Three of these uprights join the two floors of a toy robot and keep the motor trapped between them, so 150,000 are needed a year, and a child pushes each one in from outside by hand. Taking radius from the motor's axis and height from the lower floor's underside, the lower floor is 2 mm thick, 120 mm across and slotted from its rim to radius 45 mm, while the upper one is 2 mm thick with its underside at 27.5 mm, slotted from radius 44 to 38 mm; both slots are 1.8 mm wide. A weight spins down to 7 mm below the lower floor and must stay off the table when the robot is set down without its legs, the head's face stands at radius 30 mm above the upper floor, and nothing may pass radius 67 mm.

Slots 1.8 mm wide call for a 2 mm sheet, and card cut on a steel-rule die gives it cheaply at 150,000 a year. The rib is 31 mm wide and 57.5 mm tall.

Two slots open toward the axis, so one push engages both floors. The lower is 15 mm deep, from radius 30 to 45 mm, and the upper 5 mm, from 33 to 38 mm. Each meets the end of the floor's own slot. They are 1.8 mm wide and grip the floors, and flared mouths help to start them. Below the upper slot I keep the shoulder unbroken, so the upper floor lies on a straight edge.

The rib hangs 19 mm below the lower floor, which leaves 12 mm under the spinning weight. Above the upper floor it starts at radius 33 mm, 3 mm clear of the face. The outer top corner has a 21 mm radius, so the hand that pushes it in meets no point.

The part in OpenSCAD (millimetres):

```openscad
// Rib. x is the radius, y the height over the lower deck's underside.

$fn = 192;

BOARD = 2;
GRIP = 0.2;
SLOT = BOARD - GRIP;
LEAD_IN = 0.8;  // at the mouth of each slot
MOTOR_LENGTH = 25;
MOTOR_PAD_T = 0.5;
LOWER_Z = 66;
FLOOR_Z = LOWER_Z + BOARD;
MOTOR_Z = FLOOR_Z + MOTOR_PAD_T;
UPPER_Z = MOTOR_Z + MOTOR_LENGTH;
HEAD_Z = UPPER_Z + BOARD;
RIB_IN = 30;
RIB_OUT = 61;
RIB_FINGER = 33;
RIB_BELOW = 19;
RIB_ABOVE = 9;
RIB_SHOULDER_R = 21;
RIB_CORNER_R = 1.5;
// where the slots of rib and deck meet
LOWER_LAP = 45;
UPPER_LAP = 38;

upper = UPPER_Z - LOWER_Z + BOARD / 2;
top = HEAD_Z - LOWER_Z + RIB_ABOVE;

// A counterclockwise quarter circle about [x, y].
function quarter(x, y, r, start) = [
    for (i = [0 : $fn / 4])
        let (a = start + i * 360 / $fn)
        [x + r * cos(a), y + r * sin(a)]
];

// An open slot with a flared mouth at the origin; it runs in along +x.
module lap_slot(depth) {
    half = SLOT / 2;
    side = [[-1, half + LEAD_IN], [0, half + LEAD_IN], [LEAD_IN, half], [depth, half]];
    polygon(concat(side, [for (i = [len(side) - 1 : -1 : 0]) [side[i][0], -side[i][1]]]));
}

module outline() {
    polygon(concat(
        quarter(RIB_IN + RIB_CORNER_R, -RIB_BELOW + RIB_CORNER_R, RIB_CORNER_R, 180),
        quarter(RIB_OUT - RIB_CORNER_R, -RIB_BELOW + RIB_CORNER_R, RIB_CORNER_R, 270),
        quarter(RIB_OUT - RIB_SHOULDER_R, top - RIB_SHOULDER_R, RIB_SHOULDER_R, 0),
        quarter(RIB_FINGER + RIB_CORNER_R, top - RIB_CORNER_R, RIB_CORNER_R, 90),
        [
            [RIB_FINGER, upper - SLOT / 2],
            [RIB_IN + LEAD_IN, upper - SLOT / 2],
            [RIB_IN, upper - SLOT / 2 - LEAD_IN]
        ]
    ));
}

module rib() {
    linear_extrude(BOARD) {
        difference() {
            outline();
            translate([RIB_IN, BOARD / 2])
                lap_slot(LOWER_LAP - RIB_IN);
            translate([RIB_FINGER, upper])
                lap_slot(UPPER_LAP - RIB_FINGER);
        }
        // the upper deck lies on an unbroken shoulder
        translate([RIB_IN + LEAD_IN, upper - SLOT / 2 - BOARD])
            square([UPPER_LAP - RIB_IN, BOARD]);
    }
}

rib();
```
